Before a microplate leaves its water-coupled sound source, hanging water must be sucked off its underside; this bar does that as the plate passes over it. The bar rests on a basin's ledge, 23.5 mm below the plate, and a solenoid lifts it 12 mm, to 0.5 mm under the plate's skirt. It must fit a frame opening of 84.7 mm along its length, and the wells cover 72 mm of that.

From below, at distances along the bar from its middle, it takes an M3 lifting stem at 0, two 4 mm guide pins with M3 ends at ±33 mm, and an M5 hose barb with a 3.5 mm thread at 16 mm. Suction is 0.1 bar. The solenoid starts with 2.5 N, of which a return spring takes 0.8 N. The bar is always wet, at 15 to 30 °C. Quantity: 40 a year.

Height follows from the lift: 23.5 - 12 - 0.5 = 11 mm. At 76 mm long, the bar clears the frame's opening by about 4 mm at each end.

A slot 3 mm wide and 1.2 mm deep runs along the top for 68 mm and spreads the suction. It ends 2 mm short of the wells on each side; whether drops there are drawn in is to be tested. The upper edges are rounded to 3 mm, which leaves lips of only 0.5 mm beside the slot, so water has little flat surface to stay on.

Air leaves by a 2.8 mm hole, 16 mm off centre because the stem has the middle. The three M3 holes are blind and stop 1.5 mm below the slot, as a through hole would leak air.

Aluminium keeps the bar near 10 x 76 x 11 mm³ x 2.7 g/cm³ = 23 g, or 0.2 N, which the solenoid lifts easily. It is milled, polished so that water runs off, and anodised because it is always wet.

CAD program (OpenSCAD, mm):

```openscad
// Wiper. A solenoid lifts it into the frame, to 0.5 under the plate's skirt; its slot sucks off the water that hangs there.

$fn = 96;
eps = 0.01;

PITCH = 0.5;  // M3

BASIN_LEDGE = 196;
WIPER_TOP = 207;
WIPER_HALF = 5;
WIPER_L = 76;
WIPER_GUIDES = [-33, 33];
WIPER_PORT = 16;
BLEND = 3;

height = WIPER_TOP - BASIN_LEDGE;
corner = WIPER_HALF - 1;

module block(x0, x1, y0, y1, z0, z1, radius) {
    translate([0, 0, z0])
        linear_extrude(z1 - z0)
            offset(r = radius)
                translate([x0 + radius, y0 + radius])
                    square([x1 - x0 - 2 * radius, y1 - y0 - 2 * radius]);
}

// A hole up from the underside.
module hole(d, depth) {
    translate([0, 0, -eps])
        cylinder(d = d, h = depth + eps);
}

// A blind thread, drilled three pitches deeper.
module tapped(size, depth) {
    hole(size, depth);
    hole(size - PITCH, depth + 3 * PITCH);
}

// An upright corner, its top edge rounded by BLEND.
module post() {
    rotate_extrude()
        polygon(concat(
            [[0, 0], [corner, 0]],
            [for (i = [0 : 24])
                let (a = i * 90 / 24)
                [corner - BLEND + BLEND * cos(a), height - BLEND + BLEND * sin(a)]],
            [[0, height]]
        ));
}

module body() {
    hull()
        for (x = [-1, 1], y = [-1, 1])
            translate([x * (WIPER_HALF - corner), y * (WIPER_L / 2 - corner), 0])
                post();
}

difference() {
    body();

    block(-1.5, 1.5, -34, 34, height - 1.2, height + eps, 1.4);

    for (y = concat([0], WIPER_GUIDES))
        translate([0, y, 0])
            tapped(3, 6.8);

    translate([0, WIPER_PORT, 0])
        for (p = [[5, 4], [4.2, 6], [2.8, height]])
            hole(p[0], p[1]);
}
```
